The front half of a kick piano that also ties together the two sides of a baby walker. Datum: centre of the joint with the back half; x along the keys, y up, z toward the feet (mm).

- Sides: 272 apart. Sockets 64.3 high, centred at y = 10, reach to x = ±165.8; this half may fill 15 of their thickness.
- Four keys: caps 38 x 64 at x = ±24 and ±72, y = -23. Their 4 mm pins lie at y = 13, z = 10.6, and meet at x = 0, ±48, ±96. At rest their tabs stop at z = 12.8.
- Board: face at z = 0, screws at x = ±48 and ±98, y = -23.
- Button: 19 across, at (115, -23), its flange stopping at z = 12.8.
- Switch: at (-114, -23), top at z = 7. Its 3 x 3 slider reaches z = 12, travels 3, and must be out of a heel's way.
- Speaker: 36 x 5, at (0, 42).
- Back's screws: (±118, ±57), (±58, 57), (0, -58), (±150, 30), (±150, -10). These and the board's are 2.9 x 9.5, thread-forming.
- Back's lip: stands 1.6 into this half all round, its outer face 1.2 inside the outline.
- Back's posts, 7 across, end at z = 8.4 behind the places where the keys' pins meet, and keep the pins in.
- Back's latch tongues, at (±145, 10), inner face z = -19.8, may bend in by 2.
- Kicks of 100 N. 100,000 a year.

Feet strike this face and many parts locate on it, so it is one ABS injection moulding, 15 mm deep with a 2.2 mm wall. The body is 270 x 140 mm. At each end a stub 64 mm high runs on to x = ±165.6 and, closed by the back half, makes a stiff box in the side's socket.

The wall's underside lies at z = 12.8, so it stops the key tabs and the button's flange directly. Key windows leave 0.4 mm at the sides and 0.5 mm at the ends. Five forks, 4.4 mm wide inside, locate the pins, and neighbouring keys share them.

The switch lies under a recess 5.5 mm deep, which puts the slider's top 3 mm below the kicked face.

A ring seats the speaker behind five slots. Bosses reach the joint plane, where they carry the board and take the back's screws. Two long posts end 2 mm from the latch tongues, so that a hard press cannot overbend them.

Windows, forks and bosses all draw along z.

The part in FreeCAD (millimetres):

```python
"""Piano front."""

import math

import FreeCAD as App
import Part
from FreeCAD import Vector

DRAFT, CORE_DRAFT, WALL, LIP_H, PLAY = 1.5, 0.6, 2.2, 1.6, 0.2
PILOT_D = 2.2
BOSS_D = 6.2
SHELL_H = 16
RAIL_Y = 184
UPRIGHT_Y = RAIL_Y - 2 * SHELL_H
PIANO_L = 270
PIANO_W = 140
FRONT_H = 15
BACK_H = 22
PIANO_EDGE = 6
STUB_Y = 10
STUB_W = 64
STUB_END = UPRIGHT_Y + SHELL_H - WALL - PLAY
PIANO_END = [(PIANO_L / 2, -PIANO_W / 2, 22), (PIANO_L / 2, STUB_Y - STUB_W / 2, 1), (STUB_END, STUB_Y - STUB_W / 2, 8),
             (STUB_END, STUB_Y + STUB_W / 2, 8), (PIANO_L / 2, STUB_Y + STUB_W / 2, 1), (PIANO_L / 2, PIANO_W / 2, 22)]
PIANO_OUTLINE = PIANO_END + [(-x, y, radius) for x, y, radius in PIANO_END[::-1]]
PIANO_SCREWS = [(x, y) for x in (-118, 118) for y in (-57, 57)] + [(-58, 57), (58, 57), (0, -58)]
PIANO_SCREWS += [(x, STUB_Y + y) for x in (-150, 150) for y in (-20, 20)]
TONGUE_TIP = 150
TONGUE_TRAVEL = 2
KEY_PITCH = 48
KEY_W = 38
KEY_L = 64
KEY_PIN = 4
KEY_XS, FORK_XS = [KEY_PITCH * (i - 1.5) for i in range(4)], [KEY_PITCH * (i - 2) for i in range(5)]
CEILING = FRONT_H - WALL
HINGE_Y = 13
KEY_Y = -KEY_L / 2 - 4
BOARD_Y = -23
BOARD_SCREWS = (-98, -48, 48, 98)
BUTTON_X = 115
BUTTON_D = 19
SWITCH_X = -114
SWITCH_TRAVEL = 3
RECESS_L = 17
RECESS_W = 14
RECESS_FLOOR = 9.5
SPEAKER_Y = 42
SPEAKER_D = 36


def oblong(length, width, radius, x=0, y=0):
    return [(x + i * length / 2, y + j * width / 2, radius) for i, j in ((-1, -1), (1, -1), (1, 1), (-1, 1))]


def outline(corners, inset=0, z=0):
    """A closed outline with rounded right-angled corners, given counterclockwise."""
    arcs = []
    for i, (x, y, radius) in enumerate(corners):
        corner = Vector(x, y, z)
        u = (corner - Vector(*corners[i - 1][:2], z)).normalize()
        v = (Vector(*corners[(i + 1) % len(corners)][:2], z) - corner).normalize()
        turn = u.cross(v).z  # 1 at an outer corner, -1 at an inner one
        corner = corner + (v - u) * (turn * inset)
        r = radius - turn * inset
        arcs.append((corner - u * r, corner + (v - u) * (r * (1 - math.sqrt(0.5))), corner + v * r))
    edges = []
    last = arcs[-1][2]
    for start, middle, end in arcs:
        edges += [Part.LineSegment(last, start).toShape(), Part.Arc(start, middle, end).toShape()]
        last = end
    return Part.Wire(edges)


def rectangle(length, width, x, y, z):
    points = [Vector(px, py, z) for px, py, _ in oblong(length, width, 0, x, y)]
    return Part.makePolygon(points + points[:1])


def pad(corners, root, tip, inset=0, angle=CORE_DRAFT):
    """A drafted block or pocket, with that outline at the height root."""
    slope = abs(tip - root) * math.tan(math.radians(angle))
    return Part.makeLoft([outline(corners, inset, root), outline(corners, inset + slope, tip)], True, True)


def pillow(corners, height, edge, inset=0):
    """The round-edged body of a half shell; with an inset, the room in it."""
    top = height - inset
    body = pad(corners, 0, top, inset, DRAFT)
    rim = [e for e in body.Edges if all(abs(v.Z - top) < 1e-4 for v in e.Vertexes)]
    return body.makeFillet(edge - inset, rim)


def post(d, root, tip, points, angle=CORE_DRAFT):
    """Drafted posts or core pins at the points, d across at the height root."""
    length = abs(tip - root)
    tip_r = d / 2 - length * math.tan(math.radians(angle))
    return Part.Compound([Part.makeCone(d / 2, tip_r, length, Vector(x, y, root), Vector(0, 0, tip - root))
                          for x, y in points])


def sleeve(d, bore, root, tip, points):
    """Drafted sleeves, thinner towards the tip."""
    return post(d, root, tip, points).cut(post(bore, root, tip, points, -CORE_DRAFT))


def shell(corners, height, edge, screws):
    """A half shell with bosses and a rebate."""
    body = pillow(corners, height, edge).cut(pillow(corners, height, edge, WALL))
    body = body.cut(Part.Face(outline(corners, WALL / 2 - 0.1)).extrude(Vector(0, 0, LIP_H + PLAY)))
    body = body.fuse(post(BOSS_D, height - WALL / 2, 0, screws))
    return body.cut(post(PILOT_D, 0, height - WALL + 0.4, screws))


def switch_recess(root, tip, grow=0):
    return pad(oblong(RECESS_L, RECESS_W, 4, SWITCH_X, BOARD_Y), root, tip, -grow)


def slot(length, width, x, y, z, height):
    """An upright slot along x with round ends, length overall."""
    r = width / 2
    a = length / 2 - r
    p1, p2 = Vector(x - a, y - r, z), Vector(x + a, y - r, z)
    p3, p4 = Vector(x + a, y + r, z), Vector(x - a, y + r, z)
    wire = Part.Wire([
        Part.LineSegment(p1, p2).toShape(),
        Part.Arc(p2, Vector(x + a + r, y, z), p3).toShape(),
        Part.LineSegment(p3, p4).toShape(),
        Part.Arc(p4, Vector(x - a - r, y, z), p1).toShape(),
    ])
    return Part.Face(wire).extrude(Vector(0, 0, height))


front = shell(PIANO_OUTLINE, FRONT_H, PIANO_EDGE, PIANO_SCREWS + [(x, BOARD_Y) for x in BOARD_SCREWS])
front = front.fuse(switch_recess(CEILING + 1, RECESS_FLOOR - WALL, WALL))
front = front.cut(switch_recess(FRONT_H, RECESS_FLOOR))

# stop the latches' tongues
for x in (5 - TONGUE_TIP, TONGUE_TIP - 5):
    front = front.fuse(sleeve(7, 4, CEILING + 1, WALL + TONGUE_TRAVEL - BACK_H, [(x, STUB_Y)]))

# forks for the keys' pins
fork_h = 1 + KEY_PIN + 2 * PLAY
fork_slope = fork_h * math.tan(math.radians(CORE_DRAFT))
forks = []
for x in FORK_XS:
    for y in (HINGE_Y - KEY_PIN / 2 - 1.2, HINGE_Y + KEY_PIN / 2 + 1.2):
        root = rectangle(8, 2, x, y, CEILING + 1)
        tip = rectangle(8 - 2 * fork_slope, 2 - 2 * fork_slope, x, y, CEILING + 1 - fork_h)
        forks.append(Part.makeLoft([root, tip], True, True))
front = front.fuse(forks)

# the speaker's seat
front = front.fuse(sleeve(SPEAKER_D + 3.6, SPEAKER_D + 2 * PLAY, CEILING + 1, CEILING - KEY_PIN - 2 * PLAY,
                          [(0, SPEAKER_Y)]))

keys = [
    Part.Face(outline(oblong(KEY_W + 0.8, KEY_L + 1, 6.4, x, HINGE_Y + KEY_Y), 0, CEILING)).extrude(Vector(0, 0, WALL))
    for x in KEY_XS
]
button = Part.makeCylinder(BUTTON_D / 2 + 0.3, WALL, Vector(BUTTON_X, BOARD_Y, CEILING))
slots = [slot(22, 2, 0, SPEAKER_Y + 5 * i, CEILING, WALL) for i in range(-2, 3)]
switch = Part.makeBox(SWITCH_TRAVEL + 4, 4, WALL,
                      Vector(SWITCH_X - (SWITCH_TRAVEL + 4) / 2, BOARD_Y - 2, RECESS_FLOOR - WALL))
front = front.cut(keys + [button] + slots + [switch])

result = front.removeSplitter()
Part.show(result)
```
